- Keeps a door switch and its wires dry in the front right corner of an incubator chamber, whose floor is a tub for spills.
- Datum: the corner where the inner faces of floor, front sill and right wall meet. All three are 1 mm stainless 304; the bend from floor to sill has a 1 mm inner radius.
- The switch comes through the sill 15.7 mm from the wall and 20 mm up. It is 16 mm across and, with its terminals, reaches 21 mm back. Its wires bend down within 31 mm of the sill.
- They leave through a floor grommet, 17 mm across, 16.7 mm from the wall and 22 mm from the sill.
- The sill's folded hem starts 34 mm above the floor. It stands 3 mm into the chamber, and its fold is open below.
- A 63 mm round post stands 64.7 mm from the wall and 60 mm from the sill (centre).
- Liquid may stand up to the sill's top, 41 mm. Washed with soap; 60 °C.
- 400 a year.

Liquid can stand higher than the switch, so only a joint that is tight all round will do. I make the cover from the chamber's own metal, 1 mm stainless 304, and seal-weld it to floor, sill and wall. A gasketed cap would need screws through the tub.

The corner already supplies three faces. The cover adds the other three from one blank: a back, with a top and a left side bent forward from it.

Outside it measures 32.7 mm from the wall, 35 mm from the sill and 34 mm high. The top therefore ends 7 mm below the sill's edge, which leaves room for its weld once the hem there is gone. The back leaves 3.5 mm behind the grommet and room for the wires to turn. The post stays 9.9 mm away.

The two bent sides nearly meet along their shared corner, which leaves a short seam to weld. The side's lower front corner has a 0.7 mm chamfer, so it clears the bend between floor and sill and sits flat.

As drawn, the top can't be sealed to the sill: the hem runs on to the wall, comes right down to the cover's top and hides the seam, and liquid can run along inside the hem and into the well. So I ask the sill's designer to end the hem 40 mm short of the wall, 7.3 mm beyond the cover's left side. That leaves a single sheet there, still 41 mm high and with its edge deburred. The torch then reaches the seam from above. The cover needs no change for this, but it mustn't be made before the sill is changed: until then the well can't be sealed.

The part in FreeCAD (millimetres):

```python
"""Switch cover. Seal-welded all round to floor, sill and wall: a dry well for the door switch and its wires.

Drawn in its place in the cabinet: x to the right, y to the back, z up. The brief's corner is at (236.7, 13, 178).
"""

import FreeCAD as App
import Part
from FreeCAD import Vector

LINER_T = 1
LINER_X = 236.7
SILL_Y = 12
SILL_Z = 219
DECK_Z = 177
FLOOR_Z = DECK_Z + LINER_T
HEM = 7  # it must end 40 short of the wall, so that a torch reaches the seam between top and sill
COVER_X, COVER_Y = 204, 48


def flange(normal, a, b, t, height, ends=(0, 0)):
    """Makes a flange on the edge a to b of a sheet that lies on the plane with this normal, with the metal left of that edge."""
    along = (a - b).normalize()
    out = normal.cross(along)
    leg = height - 2 * t

    edge = Part.Face(Part.makePolygon([a, b, b + normal * t, a + normal * t, a]))
    bend = edge.revolve(b + normal * (2 * t), along, 90)

    root = (out + normal) * (2 * t)
    p = b + root - along * ends[1]
    q = a + root + along * ends[0]
    face = Part.Face(Part.makePolygon([p, q, q + normal * leg, p + normal * leg, p]))
    tab = face.extrude(out * -t)
    return bend.fuse(tab)


left, top, deep = COVER_X + 2 * LINER_T, SILL_Z - HEM - 2 * LINER_T, COVER_Y - SILL_Y - LINER_T
normal = Vector(0, -1, 0)
top_right = Vector(LINER_X, COVER_Y, top)
top_left = Vector(left, COVER_Y, top)
bottom_left = Vector(left, COVER_Y, FLOOR_Z)

sheet = Part.makeBox(LINER_X - left, LINER_T, top - FLOOR_Z, Vector(left, COVER_Y - LINER_T, FLOOR_Z))
cover = sheet.multiFuse([
    flange(normal, top_right, top_left, LINER_T, deep, (0, 0.9)),
    flange(normal, top_left, bottom_left, LINER_T, deep, (0.9, 0)),
]).removeSplitter()

# Lower front corner of the left flange
corner = [
    e for e in cover.Edges
    if abs(e.CenterOfMass.y - (COVER_Y - deep)) < 0.01 and abs(e.CenterOfMass.z - FLOOR_Z) < 0.01
]
cover = cover.makeChamfer(0.7, corner)

result = cover
Part.show(result)
```
